This is the outer shell of a walking toy's right leg, 100,000 a year. Take x outward from the toy's centre plane, y rearward, z up from the floor. The leg hangs on a carrier that slides 6 mm each way along y. The carrier has two screw seats at x 28.8, y -9.5 and 3.5, z 99, behind a body slot 16.6 mm high; the body's flank reaches x 37. An inner shell closes the leg below z 60.5, with screws from inside at (35.5, -8.5, 39.7), (39, -13, 9.5) and (35, -1, 9.5). Three 2 mm axles, 16 mm long and centred on x 32, lie at y -43, z 6, y 12, z 6 and y -31.3, z 12.2; the first two carry rollers and the last a pawl, all 10 mm wide. A sole plate fills the floor from y -33 to 20.5, 8 mm to each side of x 32; its side flanges lie inside the foot, with their tops at z 4.9. A toe cap snaps on at y -38.5. A child may pull the foot outward with 67 N, 90 mm below the carrier's screws and at y -25.

The sideways pull puts 67 × 90 = 6,000 N mm into the joint with the carrier, and two bare posts would rock there. Each 5.4 mm post therefore stands on an upright rib that bears on the carrier 7.5 mm above and below its screw. With their share of the pull itself, the screws then hold about 6,000/(2 × 7.5) + 67/2 = 430 N each on average. The pull also acts 22 mm ahead of their middle, and they stand 13 mm apart, which adds 67 × 22/13 = 110 N to the front one. That screw holds about 550 N, which a pull test must confirm. The ribs leave 0.8 mm in the body's slot, and further ribs spread the load into the thigh.

The shell is injection moulded in ABS with 1.8 mm walls and a 1.6 mm floor, and parts along the leg's curved seam. Posts, bosses and axle seats all point inward along the draw. Axle seats are 2.1 mm blind holes, so closing the leg traps the axles. The front axle lies ahead of the foot's front wall, so a short arm reaches into the toe cap to carry it. A window beside it takes the cap's catch.

The part in CadQuery (millimetres):

```python
"""Leg right. It is drawn as the left leg and mirrored at the end, so the finished part lies at negative x, and outward is -x."""

import math
import cadquery as cq

X, Z = cq.Vector(1, 0, 0), cq.Vector(0, 0, 1)
SIDES = (1, -1)  # left, right
WALL = 1.8
DRAFT = 0.7
PILOT_D, BOSS_D = 2.1, 5.4
SPIGOT = 1  # how deep the boss sits in the tip of the tube that takes a screw's head
PIN_SEAT = 2.1
FINE_LEAD_IN = 0.3  # chamfer of small bores
LEG = ((-1.5, 12, 52, 32, -42, 27, -27, 2.6, 1.9), (3.5, 1.8, 60.5, 32, -48.5, 35, -28, 2.6, 1.8), (10, 1, 61.5, 32, -48, 34, -31, 2.6, 1.7),
       (16.5, 7, 57, 32, -40.5, 23, -30, 2.5, 1.8), (22, 14, 51, 32, -27, 12, -20, 2.3, 2), (30, 16, 49, 32, -23.5, 8, -14, 2.2, 2.1),
       (40, 19, 49, 39, -25, 9, -13.5, 2.2, 2.2), (52, 24.5, 49.5, 40, -26, 12, -12, 2.2, 2.2), (70, 26, 50.5, 38.5, -26, 15.5, -8.5, 2.2, 2.2),
       (90, 26, 51, 38, -26, 19, -4.5, 2.2, 2.2), (106, 26, 50, 38, -23, 18.5, -2, 2.2, 2.2), (116, 29, 47, 38, -15, 12, -0.5, 2.1, 2.1),
       (120, 32.5, 43, 37.5, -8, 7, 0, 2, 2), (120, 35, 37, 36, -1.2, 1.2, 0, 2, 2))
FOOT_X, SOLE_Z, TOE_Y, HIP_X, SHIN_TOP = 32, 1.8, -38.5, 37.8, 60.5  # the rollers hold soles and toes SOLE_Z off the floor
LEG_SEAM = ((FOOT_X, -20, 0), (FOOT_X, 32.5, 1), (40.8, 42, 12), (39.6, SHIN_TOP, 0))  # (x, z, radius)
SHIN_SCREW = (-8.5, 39.7)
LEG_SCREWS = ((35.5, *SHIN_SCREW), (39, -13, 9.5), (35, -1, 9.5))
ROLLER_D, ROLLER_W, ROLLER_Y, AXLE_L = 12, 10, (-43, 12), 16
PAWL_AT = (-31.3, 12.2)
SOLE_HALF, SOLE_Y = 8, (-33, 20.5)
CATCH_X = (9.6, 10.9)
CATCH_Z = (9.4, 12.6)
CRANK = (-3, 99)
POST_Y = 6.5
POST_X = 28.8
HIP_PLATE = 7.5


def blend(rows, u):
    """The row at u on the smooth curve (a cubic B-spline) that the rows steer."""
    ends = [[2 * a - b for a, b in zip(*pair)] for pair in (rows[:2], rows[:-3:-1])]
    rows, k = [ends[0], *rows, ends[1]], min(max(int(u), 0), len(rows) - 2)
    t = u - k
    shares = ((1 - t) ** 3, 3 * t ** 3 - 6 * t * t + 4, -3 * t ** 3 + 3 * t * t + 3 * t + 1, t ** 3)
    return [sum(s * v for s, v in zip(shares, column)) / 6 for column in zip(*rows[k:k + 4])]


def spot(row, angle):
    """The point of a row's outline at that angle."""
    z, x0, x1, xm, y0, y1, ym, before, behind = row
    c, s = math.cos(angle), math.sin(angle)
    n = before if s < 0 else behind
    r = (abs(c) ** n + abs(s) ** n) ** (-1 / n)
    return xm + (xm - x0 if c < 0 else x1 - xm) * c * r, ym + (ym - y0 if s < 0 else y1 - ym) * s * r, z


def spread(marks, steps, count):
    """count + 1 values from the first mark to the last, at even shares of the steps between the marks."""
    run = [0]
    for step in steps:
        run.append(run[-1] + step)
    values = []
    for k in range(count + 1):
        s = run[-1] * k / count
        i = min(sum(r <= s for r in run), len(steps)) - 1
        values.append(marks[i] + (marks[i + 1] - marks[i]) * (s - run[i]) / steps[i])
    return values


def net(rows, start):
    """Rings of (point, outward normal) over a skin, closer together where it bends."""
    marks = [k / 10 for k in range(10 * len(rows) - 9)]
    lines = [[cq.Vector(spot(blend(rows, u), q * math.pi / 2)) for u in marks] for q in range(4)]
    moves = [[b - a for a, b in zip(line, line[1:])] for line in lines]
    steps = [sum(m[k].Length + 0.15 * math.degrees(m[k].getAngle(m[max(k - 1, 0)])) for m in moves) for k in range(len(marks) - 1)]
    turns, rings = [math.radians(start + k) for k in range(361)], []
    for u in spread(marks, steps, 3 * len(rows)):
        row, below, above = (blend(rows, u + d) for d in (0, -0.01, 0.01))
        fine = [spot(row, a) for a in turns]
        angles = spread(turns, [math.dist(a, b) ** 0.5 for a, b in zip(fine, fine[1:])], 36)[:-1]
        along = [cq.Vector(spot(row, a + 0.01)) - cq.Vector(spot(row, a - 0.01)) for a in angles]
        upward = [cq.Vector(spot(above, a)) - cq.Vector(spot(below, a)) for a in angles]
        rings.append([(cq.Vector(spot(row, a)), p.cross(q).normalized()) for a, p, q in zip(angles, along, upward)])
    return rings


def skin(leg_net, out=0.0):
    """The solid lofted through the net's rings, or one that stands out from it (in, if negative) all round."""
    rings = [[p + n * out for p, n in ring] for ring in leg_net]
    for k in (0, -1):
        level = sum(p.z for p in rings[k]) / len(rings[k])
        rings[k] = [cq.Vector(p.x, p.y, level) for p in rings[k]]
    splines = [cq.Edge.makeSpline(ring, periodic=True, parameters=list(range(len(ring) + 1))) for ring in rings]
    return cq.Solid.makeLoft([cq.Wire.assembleEdges([spline]) for spline in splines])


def reach(solid, start):
    """How far it is from start, along x, to the solid's farthest face."""
    start = cq.Vector(start)
    inside = cq.Edge.makeLine(start, start + X * 60).intersect(solid)
    return max(v.X for v in inside.Vertices()) - start.x


def peg(start, d, length, draft=DRAFT):
    """A round post or hole, d across at its start, that widens along x by the draft."""
    start = cq.Vector(start)
    if not draft:
        return cq.Solid.makeCylinder(d / 2, length, start, X)
    return cq.Solid.makeCone(d / 2, d / 2 + length * math.tan(math.radians(draft)), length, start, X)


def lead_in(mouth, d, size=FINE_LEAD_IN):
    """The chamfer at the mouth of a bore that runs along x."""
    return peg(mouth, d + 2 * size, size + 0.2, -45)


def grown(corners, by):
    """A polygon's corners with each side moved outward. A third number is the corner's radius."""
    points = [cq.Vector(*c[:2]) for c in corners]
    turn = math.copysign(1, sum(a.cross(b).z for a, b in zip(points, points[1:] + points[:1])))
    normals = [(b - a).normalized().cross(Z) * turn for a, b in zip(points, points[1:] + points[:1])]
    moved = [p + (m + n) * (by / (1 + m.dot(n))) for p, m, n in zip(points, normals[-1:] + normals, normals)]
    return [(p.x, p.y, *(r and r + by for r in c[2:])) for p, c in zip(moved, corners)]


def rect(u0, u1, v0, v1):
    return [(u0, v0), (u1, v0), (u1, v1), (u0, v1)]


def outline(plane, corners):
    """The wire on plane through corners (u, v) or (u, v, radius)."""
    points, stops = [plane.toWorldCoords(tuple(c[:2])) for c in corners], []
    for before, p, after, c in zip(points[-1:] + points, points, points[1:] + points[:1], corners):
        a, b, r = (before - p).normalized(), (after - p).normalized(), c[2] if len(c) > 2 else 0
        half = a.getAngle(b) / 2
        stops.append([p + a * (r / math.tan(half)), p + (a + b).normalized() * (r / math.sin(half) - r), p + b * (r / math.tan(half))] if r else [p])
    edges = []
    for s, t in zip(stops, stops[1:] + stops[:1]):
        if len(s) > 1:
            edges.append(cq.Edge.makeThreePointArc(*s))
        edges.append(cq.Edge.makeLine(s[-1], t[0]))
    return cq.Wire.assembleEdges(edges)


def across(x0, x1, corners, draft=DRAFT):
    """A prism from x0 to x1 with corners (y, z), that widens on its way by the draft."""
    wide = grown(corners, abs(x1 - x0) * math.tan(math.radians(draft)))
    return cq.Solid.makeLoft([outline(cq.Plane.named("YZ", (x0, 0, 0)), corners),
                              outline(cq.Plane.named("YZ", (x1, 0, 0)), wide)])


def boss(joint, length=45):
    return peg(joint, BOSS_D, length)


def pilot(joint, depth):
    return peg(joint, PILOT_D, depth, -0.5)


def beyond_seam(far=80):
    """All that lies past the seam, seen from the outer shell."""
    rest = [(HIP_X, SHIN_TOP), (HIP_X, 140), (-far, 140), (-far, -20)]
    face = cq.Face.makeFromWires(outline(cq.Plane.named("XZ", (0, far, 0)), [*LEG_SEAM, *rest]))
    return cq.Solid.extrudeLinear(face, cq.Vector(0, -2 * far, 0))


def sole_cut(floor=0.0, front=0.0):
    corners = [(-60, -10), (60, -10), (60, SOLE_Z + floor), (TOE_Y + front, SOLE_Z + floor), (TOE_Y + front, 30), (-60, 30)]
    return across(FOOT_X - 1, FOOT_X + 35, corners, 0.5)


AXLES = ((ROLLER_Y[0], ROLLER_D / 2), (ROLLER_Y[1], ROLLER_D / 2), PAWL_AT)
OUTRIGGER = [(ROLLER_Y[0] - 2.8, SOLE_Z + 1.9, 2.5), (TOE_Y + 1.5, SOLE_Z + 1.9, 0), (TOE_Y + 1.5, 9, 0), (ROLLER_Y[0] - 2.8, 9, 2.5)]  # carries the front axle inside the toe cap
HIP_JOINTS = [(POST_X, CRANK[0] + end * POST_Y, CRANK[1]) for end in SIDES]


def foot_openings():
    """For the sole, for roller and pawl, and for the toe cap's catches."""
    roller, catch, face = ROLLER_W / 2 + 0.25, CATCH_X[1] + 0.1, (TOE_Y - 1, TOE_Y + WALL + 0.4)
    sole = (
        cq.Workplane("XY", origin=(FOOT_X, sum(SOLE_Y) / 2, -1))
        .rect(2 * (SOLE_HALF + 0.15), SOLE_Y[1] - SOLE_Y[0] + 0.3)
        .extrude(SOLE_Z + 1.9 + 1)
        .edges("|Z")
        .fillet(2.15)
    )
    return [sole.val(),
            across(FOOT_X + roller, FOOT_X - 1, rect(*face, -1, 14.2)),
            across(FOOT_X + catch, FOOT_X - 1, rect(*face, CATCH_Z[0] - 0.15, CATCH_Z[1] + 0.15))]


def leg_shell():
    """The left leg's outer shell."""
    leg_net = net(LEG, 180)
    inner, cheek = skin(leg_net, -WALL), FOOT_X + ROLLER_W / 2 + 0.25

    hollow = (
        inner.cut(sole_cut(1.6, WALL))
        .fuse(beyond_seam())
        .cut(*(boss(j) for j in LEG_SCREWS))
        .cut(*(peg((cheek, *at), 4, 30, 0.5) for at in AXLES[1:]))
        .cut(across(FOOT_X + SOLE_HALF, FOOT_X + 35, rect(ROLLER_Y[1] - 1.2, ROLLER_Y[1] + 1.2, SOLE_Z + 1, ROLLER_D / 2), 0.5))  # stands the heel's boss on the floor
        .cut(*(across(FOOT_X + 6, FOOT_X + 35, rect(y, y + 1.2, SOLE_Z + 3.25, 8), 0.5) for y in (-24, -1.6)))  # hold the sole down
        .cut(*(boss(j) for j in HIP_JOINTS))
        .cut(*(across(POST_X + SPIGOT, 60, rect(y - 0.7, y + 0.7, z - HIP_PLATE, z + HIP_PLATE), 0.5) for _, y, z in HIP_JOINTS))  # bear on the carrier
        .cut(*(across(HIP_X + 0.5, 60, rect(y - 0.6, y + 0.6, z - 16, z + 10)) for _, y, z in HIP_JOINTS))
        .cut(across(HIP_X - 4, 60, rect(CRANK[0] - POST_Y, CRANK[0] + POST_Y, CRANK[1] - 0.6, CRANK[1] + 0.6)))
    )

    return (
        skin(leg_net)
        .cut(sole_cut())
        .cut(hollow)
        .cut(*foot_openings())
        .fuse(across(cheek, FOOT_X + AXLE_L / 2 + 1.2, OUTRIGGER, -0.6))
        .cut(*(peg((FOOT_X, *at), PIN_SEAT, AXLE_L / 2 + 0.2, 0) for at in AXLES))
        .cut(*(lead_in((cheek, *at), PIN_SEAT) for at in AXLES))
        .cut(*(pilot(j, reach(inner, j) - 0.6) for j in [*LEG_SCREWS, *HIP_JOINTS]))
        .clean()
    )


left = leg_shell()

result = cq.Workplane(obj=left).mirror("YZ")
```
